This piece joins a rocker's lower tray to its pivot shaft and takes the push of the connecting rod. Datum: the rocking axis and the machine's centre plane, x forward.

- Shaft: 12 mm, along the axis, turning with the cradle; its bearings begin at y ±108.
- Tray: underside 24 mm above the axis, 282 x 356 mm; M4 screws from above at x −59 and 8, y −76 and 20. Load on it 7 kg.
- Rod: M6 bolt at x −45, level with the axis; the spacer on the bolt ends at y 72. Force 280 N either way.
- Case roof: 22 mm below the axis, with a 52 mm hole at (−34, 65).

It tilts 20° each way. Buffer drips past it, and mass matters. Annual quantity 1,000.

A channel does the job in one bent blank: a web under the tray and two cheeks on the shaft. I use 3 mm S235, which welds to the shaft, zinc plated afterwards. The web is 136 x 167 mm; the wide stance between cheeks steadies the tray.

The far cheek's inner face lies at y 72, so the rod bolts straight to a lug on it. Only this cheek has a lug. At full tilt its 9 mm rounded end dips 2.8 mm below the roof's surface, inside the hole.

Elsewhere the cheeks reach 11 mm below the axis. Left square, their ends would strike the roof at 20°, so the lower edges rise at 21° towards both ends and keep about 8 mm clear. Two windows in the web save 0.17 kg. The tray's screws get pressed-in nuts in 5.4 mm holes.

The model, in CadQuery:

```python
"""Cradle. A channel about the pivot's axis. Only the far cheek has a lug: it dips into the hole in the case roof at full tilt."""

import cadquery as cq

M6_CLEAR = 6.2
CLINCH = {4: (5.4, 7.9), 5: (6.4, 8.7)}  # hole and body of a self-clinching nut
PLATE = 3
HALF_W = 152.5
TRAY_SCREWS = [(x, y) for x in (-59, 8) for y in (-76, 20)]
TRAY_RISE = 24
SHAFT_D = 12
CRADLE_HALF, CRADLE_NEAR, CHEEK_DROP, LUG_R = 68, -92, 11, 9
CRADLE_WINDOWS = [((-25, -26), 44, 76), ((36, -7), 30, 126)]
ARM = 45
DISC_Y = 52
SPACER_L = 4
BALL_W = 9
ROD_Y = DISC_Y + PLATE + SPACER_L + BALL_W / 2
CHEEK_Y = ROD_Y + BALL_W / 2 + SPACER_L


def block(near, far, top, radius):
    """A block across the cradle, up from the foot of the cheeks, with its top bends rounded."""
    return (
        cq.Workplane("XY", origin=(0, near, -CHEEK_DROP))
        .box(2 * CRADLE_HALF, far - near, top + CHEEK_DROP, centered=(True, False, False))
        .edges("|X and >Z")
        .fillet(radius)
    )


far = CHEEK_Y + PLATE
cradle = block(CRADLE_NEAR, far, TRAY_RISE, 2 * PLATE).cut(
    block(CRADLE_NEAR + PLATE, CHEEK_Y, TRAY_RISE - PLATE, PLATE)
)

# sloping ends of the cheeks, and the shaft's hole
slope = (
    cq.Workplane("XZ")
    .polyline([(CHEEK_DROP, -CHEEK_DROP), (CRADLE_HALF, -CHEEK_DROP), (CRADLE_HALF, CHEEK_DROP)])
    .close()
    .extrude(HALF_W, both=True)
)
shaft = cq.Workplane("XZ").circle(SHAFT_D / 2 + 0.1).extrude(HALF_W, both=True)
cradle = cradle.cut(slope).cut(slope.mirror("YZ")).cut(shaft)

# lug on the far cheek
lug = (
    cq.Workplane("XZ", origin=(0, far, 0))
    .polyline([(-ARM - LUG_R, CHEEK_DROP), (-ARM - LUG_R, -LUG_R), (-CHEEK_DROP, -CHEEK_DROP)])
    .close()
    .extrude(PLATE)
    .edges(cq.selectors.NearestToPointSelector((-ARM - LUG_R, far - PLATE / 2, -LUG_R)))
    .fillet(LUG_R)
)
lug_hole = cq.Workplane("XZ", origin=(-ARM, far, 0)).circle(M6_CLEAR / 2).extrude(PLATE)
cradle = cradle.union(lug).cut(lug_hole)

# windows and tray screws in the top
top = cq.Workplane("XY", origin=(0, 0, TRAY_RISE - PLATE))
for centre, length, width in CRADLE_WINDOWS:
    window = top.moveTo(*centre).rect(length, width).extrude(PLATE).edges("|Z").fillet(8)
    cradle = cradle.cut(window)
cradle = cradle.cut(top.pushPoints(TRAY_SCREWS).circle(CLINCH[4][0] / 2).extrude(PLATE))

result = cradle
```
